Where a 6 mm piston rod leaves a small air cylinder, a cover must close the bore and hold the rod's seal.

- It sits in a 12 mm seat. A snap ring, 10.5 mm inside, holds its front face; take that face as the datum.
- A ball bushing's end face lies 5.2 mm behind it and may be touched only on its steel rim, outside 10.4 mm diameter. The resin cage inside that is set back by 0.2 mm.
- The rod seal is 9 mm across and 2 mm long. Its scraper lip reaches 0.6 mm further forward and is 6.7 mm across at its root. The seal is pushed in from behind.
- An O-ring of 10 × 1 mm seals the seat; it needs a 10.4 mm groove floor, 1.3 mm wide.
- Air pressure behind it is 1.05 MPa at proof. Piston stops send 250 N from the bushing to the snap ring.
- The air is dry. Yearly need: 8,000.

A round piece with two seal grooves is turned from bar. 6061-T6 is light and strong enough, and anodising protects it. The rim, the bore and both grooves are cut in one chucking, so the seal runs true to the seat.

The outside is 11.92 mm, for an easy fit in the seat. The seal's groove is 9 mm across and 2.2 mm wide, behind a front wall 0.8 mm thick. The hole in that wall is 6.8 mm, just enough for the scraper. The wall therefore backs more than three quarters of the seal's heel against the air.

From behind, an 8 mm bore lets the seal in, and a step of 0.5 mm keeps it in its groove. The O-ring's groove begins 0.1 mm behind the end of the seal's groove. The two never lie one over the other, so 1.2 mm of wall remains beneath the O-ring and 0.7 mm between the grooves' nearest corners.

The part in build123d (millimetres):

```python
"""Rod cover."""

from build123d import *

BREAK = 0.2
CHAMFER = 0.3
SEAT_D = 12  # H7, for bushings and covers
GLAND_D, GLAND_W = 10.4, 1.3  # squeezes the cord by a fifth
COVER_D, COVER_LAND, ROD_COVER_L = 11.92, 0.8, 5.2
ROD_COVER_GLAND_Z = ROD_COVER_L - COVER_LAND - GLAND_W  # each cover has its O-ring at the inner end
COVER_MOUTH = 6.8  # passes only the scraper; the wall round it backs the seal's heel against the air
COVER_BORE = 8  # on the pressure side, where the seal goes in
ROD_SEAL_D = 9
ROD_SEAL_GROOVE_W = 2.2
UP = (Align.CENTER, Align.CENTER, Align.MIN)
DOWN = (Align.CENTER, Align.CENTER, Align.MAX)


def ring_section(bore, d, z, length, edge=0):
    """Sketch of a plain ring or groove, with chamfered edges if asked."""
    with BuildSketch(Plane.XZ) as sketch:
        with Locations((bore / 2, z)):
            Rectangle((d - bore) / 2, length, align=Align.MIN)
        if edge:
            chamfer(sketch.vertices(), edge)
    return sketch.sketch


def mouths(points, outward):
    """Places of holes on a face."""
    return Locations(*[Plane(point, z_dir=outward) for point in points])


def chamfered_hole(d, depth, edge=CHAMFER):
    """Cuts a flat-bottomed hole with a lead-in at the current places."""
    Hole(d / 2, depth)
    Cone(d / 2, d / 2 + edge, edge, align=DOWN, mode=Mode.SUBTRACT)


with BuildPart() as cover:
    Cylinder(COVER_D / 2, ROD_COVER_L, align=UP)
    chamfer(cover.edges().filter_by(GeomType.CIRCLE), BREAK)
    with mouths([(0, 0, ROD_COVER_L)], (0, 0, 1)):
        chamfered_hole(COVER_BORE, ROD_COVER_L - COVER_LAND)
    with mouths([(0, 0, 0)], (0, 0, -1)):
        chamfered_hole(COVER_MOUTH, COVER_LAND, BREAK)
    revolve(ring_section(0, ROD_SEAL_D, COVER_LAND, ROD_SEAL_GROOVE_W), Axis.Z, mode=Mode.SUBTRACT)
    revolve(ring_section(GLAND_D, SEAT_D, ROD_COVER_GLAND_Z, GLAND_W), Axis.Z, mode=Mode.SUBTRACT)

result = cover.part
```
